- Seals a flat 2 mm aluminium lid on the wiring box of a robot's elbow to IP54, against dust, splashes and traces of gear grease, at 0 to 45 °C.
- Coordinates (mm) run from the lid's lower rear corner. Lid outline, with corner radii: (0, 49) R6, (69, 0) R14, (145, 0) R42, (145, 186) R6, (0, 186) R6.
- Box mouth: (9, 52) R9, (72, 8) R12, (138, 8) R36, (138, 180) R9, (9, 180) R9.
- Five M6 screws at (8, 178), (137, 178), (8, 89), (137, 54), (93, 8), each in an 18 mm boss that stands into the mouth.
- The slanting wall has a 48 mm gap for cables, filled with a foam block flush with the rim.
- The closed joint leaves 0.8 mm between lid and rim.
- Yearly need: 400. It is reused when the lid comes off for service.

Grease may reach this joint, so I choose nitrile rubber, as a soft 1.5 mm closed-cell sponge that takes no more than 0.05 MPa at half its thickness. The 0.8 mm gap squeezes it by 47 % at the screws.

A solid 1 mm sheet would be squeezed by 20 % there, but between the screws it would miss its seal. That squeeze takes at least 0.6 MPa, or 3.6 N/mm on the 6 mm band along the top, where the screws stand 129 mm apart. A 30 mm strip of the 2 mm lid would bow 1.9 mm under it even if its ends could not tilt, and there is only 0.2 mm to squeeze. Over the sponge, with its ends free to tilt at the screws, the strip bows by 0.4 mm, and the sponge stays squeezed by a fifth midway. The screws are turned in only to the 0.8 mm gap, 0.7 of a turn after all their heads touch the lid, and their threadlocker holds them there.

The outside follows the lid and the opening follows the mouth, which leaves a band 6 to 9 mm wide. The screws are the difficulty: every 6.6 mm hole would break through the band's inner edge and open a leak. I add a 13 mm eye round each hole. That keeps 3.2 mm of rubber all round, and each eye rests on its 18 mm boss.

Over the cable gap the band runs on unbroken and presses on the foam, so the ring stays closed there.

One piece, rather than cord or strips, has no joints and is located by its screws when the lid goes back on. A knife plotter cuts it from sheet without a die, which suits 400 a year. Such sponge mostly holds PVC, which gives off hydrogen chloride under a laser.

The part in FreeCAD (millimetres):

```python
"""Elbow gasket. The brief's origin, the lid's lower rear corner, lies at (57, -118) here; z = 0 is the face on the box's rim."""

import FreeCAD as App
import Part
from FreeCAD import Vector

GASKET_THICKNESS = 1.5  # a flat gasket of soft closed-cell nitrile sponge, free
CLEARANCE = {3: 3.4, 4: 4.5, 5: 5.5, 6: 6.6, 8: 9, 10: 11, 12: 13.5, 16: 18}


def rounded(*corners):
    """The face of a polygon whose corners (u, v, radius) run anticlockwise."""
    arcs = []
    for before, (u, v, radius), after in zip(corners[-1:] + corners[:-1], corners, corners[1:] + corners[:1]):
        corner = Vector(u, v, 0)
        a, b = (Vector(p[0] - u, p[1] - v, 0).normalize() for p in (before, after))
        to_centre = (a + b) * (radius / a.cross(b).Length)
        centre = corner + to_centre
        reach = to_centre.dot(a)
        middle = centre - to_centre * (radius / to_centre.Length)
        arcs.append((corner + a * reach, middle, corner + b * reach))
    edges = []
    for here, there in zip(arcs, arcs[1:] + arcs[:1]):
        edges.append(Part.Arc(*here).toShape())
        edges.append(Part.LineSegment(here[2], there[0]).toShape())
    return Part.Face(Part.Wire(edges))


def discs(points, d):
    return [Part.makeCylinder(d / 2, GASKET_THICKNESS, Vector(u, v, 0)) for u, v in points]


LID_RIM = rounded((57, -69, 6), (126, -118, 14), (202, -118, 42), (202, 68, 6), (57, 68, 6))
BOX_MOUTH = rounded((66, -66, 9), (129, -110, 12), (195, -110, 36), (195, 62, 9), (66, 62, 9))
LID_SCREWS = [(65, 60), (194, 60), (65, -29), (194, -64), (150, -110)]

GASKET_EYE = 13

up = Vector(0, 0, GASKET_THICKNESS)
gasket = LID_RIM.extrude(up).cut(BOX_MOUTH.extrude(up))
gasket = gasket.multiFuse(discs(LID_SCREWS, GASKET_EYE)).removeSplitter()
gasket = gasket.cut(discs(LID_SCREWS, CLEARANCE[6]))

result = gasket
Part.show(result)
```
